On a water valve's neck, this nut squeezes a soft packing ring round the turning stem, and must let a fitter cure a weep with a spanner while the pipe is full. Take the floor of the packing's box as zero. The box is plain, 12.6 mm across and 3 mm deep with a 0.15 mm chamfer at 45 degrees round its mouth, and the packing fills its lowest 2.2 mm. An undercut of 14.2 mm follows up to 4.8 mm, then an M14 x 1 female thread up to the neck's end at 8.3. The stem is 9.94 mm in diameter and takes side load from a lever whose underside is at 16.3 mm. A tab on that lever swings round 11 mm from the axis. The room is damp, and 200,000 are needed a year.

Tightening in service needs travel, so nothing may bottom early. A plain nose, 12.5 mm across and 1.9 mm long, enters the box and presses the packing. As fitted, the nut can go down another 1.3 mm before its thread's lead meets the edge of the box. The head then still clears the neck, since it starts 2.5 mm above it.

The head is a 14 mm hexagon, 4 mm high. Its top stands 1.5 mm under the lever, and its corners, about 8 mm out, pass inside the tab.

The bore is 10.1 mm over the full 12.6 mm length, which makes the nut the stem's upper guide against the lever's side load.

All of this is turned work on one axis, so I make it from free-cutting brass hexagon bar: the flats come with the stock. A relief between thread and head gives the thread a clean end. Nickel plating protects it.

CAD program (CadQuery, mm):

```python
"""Gland nut. Here z = 0 is the end of its nose, which as fitted stands 2.2 mm above the floor of the packing's box."""

from math import cos, radians, tan
import cadquery as cq

END_BEVEL = 30
GLAND_D = 14
GLAND_AF, GLAND_NECK, GLAND_HEAD = 14, 1.6, 4
NOSE_D, NOSE_L = 12.5, 1.9  # the gland's plain nose follows the packing down its box
GLAND_SHANK, GLAND_BORE, GLAND_TOP_D = 7, 10.1, 13.5

head_z, nose = GLAND_SHANK + GLAND_NECK, NOSE_D / 2
top, lead = head_z + GLAND_HEAD, (GLAND_D - NOSE_D) / 2

bevel = (
    cq.Workplane("XZ")
    .polyline([
        (0, head_z),
        (GLAND_TOP_D / 2 + GLAND_HEAD / tan(radians(END_BEVEL)), head_z),
        (GLAND_TOP_D / 2, top),
        (0, top),
    ])
    .close()
    .revolve(360, (0, 0, 0), (0, 1, 0))
)
head = (
    cq.Workplane("XY", origin=(0, 0, head_z))
    .polygon(6, GLAND_AF / cos(radians(30)))
    .extrude(GLAND_HEAD)
    .intersect(bevel)
)
shank = (
    cq.Workplane("XZ")
    .polyline([
        (0, 0), (nose, 0), (nose, NOSE_L), (GLAND_D / 2, NOSE_L + lead), (GLAND_D / 2, GLAND_SHANK), (nose, GLAND_SHANK),
        (nose, head_z), (0, head_z),
    ])
    .close()
    .revolve(360, (0, 0, 0), (0, 1, 0))
)
gland = head.union(shank).faces(">Z").workplane(origin=(0, 0, top)).hole(GLAND_BORE)

result = gland
```
